Each end of a reel's crank arm carries a knob that spins as the angler winds. This part joins the two. Heights are from the arm's outer face.

- Arm: 2.66 mm aluminium with a plain 4.1 mm hole, open behind.
- Knob: from 0.3 to 37.3 mm. Its bore is 5.2 mm at the mouth, with a recess 7.2 mm across and 0.6 mm deep. A second running surface, 4.13 to 4.22 mm, lies from 20.3 to 25.3 mm and ends at a shoulder.
- An M2.5 × 4 screw with a washer 6 mm across and 0.5 mm thick keeps the knob on; it needs slight end play.
- Load: 100 N sideways at 18.8 mm.
- Fresh water; must never come loose in the arm.
- Two per reel, 400,000 a year.

At 400,000 a year the pin is cold-headed from 304 stainless wire, which is ductile enough to be riveted. Its 4 mm tail passes through the arm and is set over into a 4.8 mm head, so nothing can unscrew. The model shows that head already set. The pin is made with a straight tail 3.6 mm long: 2.66 mm for the arm, and 0.96 mm for the 12 mm³ that fill the hole and form the head.

A flange 7 mm across and 0.8 mm thick bears on the arm and fits the knob's recess. The pin is 5 mm thick at the root and tapers to 4 mm, to suit the knob's two running surfaces. At the flange, 100 N × 18 mm on a 5 mm round gives 147 MPa. The 4 mm neck alone would see about 300 MPa, so the riveting must pull the flange hard against the arm.

The pin ends at 25.4 mm, 0.1 mm past the knob's shoulder. The knob's recess also clears the flange by 0.1 mm, so the end play is 0.2 mm in all. The tip is tapped M2.5, 4.5 mm deep, for the 3.5 mm of screw that enters.

The model, in FreeCAD:

```python
"""Knob pin, drawn as riveted into the arm; it is made with a straight tail."""

import FreeCAD as App
import Part
from FreeCAD import Vector

ARM_T = 2.66
KNOB_GAP = 0.3
KNOB_BEARING = 25
KNOB_LAND = 5
KNOB_PIN_D = (5, 4)
KNOB_FLANGE = (7, 0.8)
RIVET_D = 4
KNOB_TAP = (2.5, 4.5, 6)
KNOB_PIN_L, RIVET_HEAD = KNOB_GAP + KNOB_BEARING + 0.1, (4.8, 0.6)


def turned(profile):
    """A piece of revolution from (diameter, z) corners."""
    points = [Vector(d / 2, 0, z) for d, z in profile]
    face = Part.Face(Part.makePolygon(points + points[:1]))
    return face.revolve(Vector(0, 0, 0), Vector(0, 0, 1), 360)


def knob_pin_profile(tail):
    (root, tip), (flange_d, flange), step = KNOB_PIN_D, KNOB_FLANGE, KNOB_FLANGE[1] + KNOB_LAND
    return [*tail, (RIVET_D, 0), (flange_d, 0), (flange_d, flange), (root, flange), (root, step), (tip, step + 6), (tip, KNOB_PIN_L), (0, KNOB_PIN_L)]


(d, h), (thread_d, thread_l, hole_l) = RIVET_HEAD, KNOB_TAP
tail = [(0, -ARM_T - h), (d - 0.5, -ARM_T - h), (d, -ARM_T - h / 2), (d, -ARM_T), (RIVET_D, -ARM_T)]

top, down = Vector(0, 0, KNOB_PIN_L), Vector(0, 0, -1)
result = (
    turned(knob_pin_profile(tail))
    .cut(Part.makeCylinder(thread_d / 2, thread_l, top, down))
    .cut(Part.makeCylinder((thread_d - 0.45) / 2, hole_l, top, down))
)
Part.show(result)
```
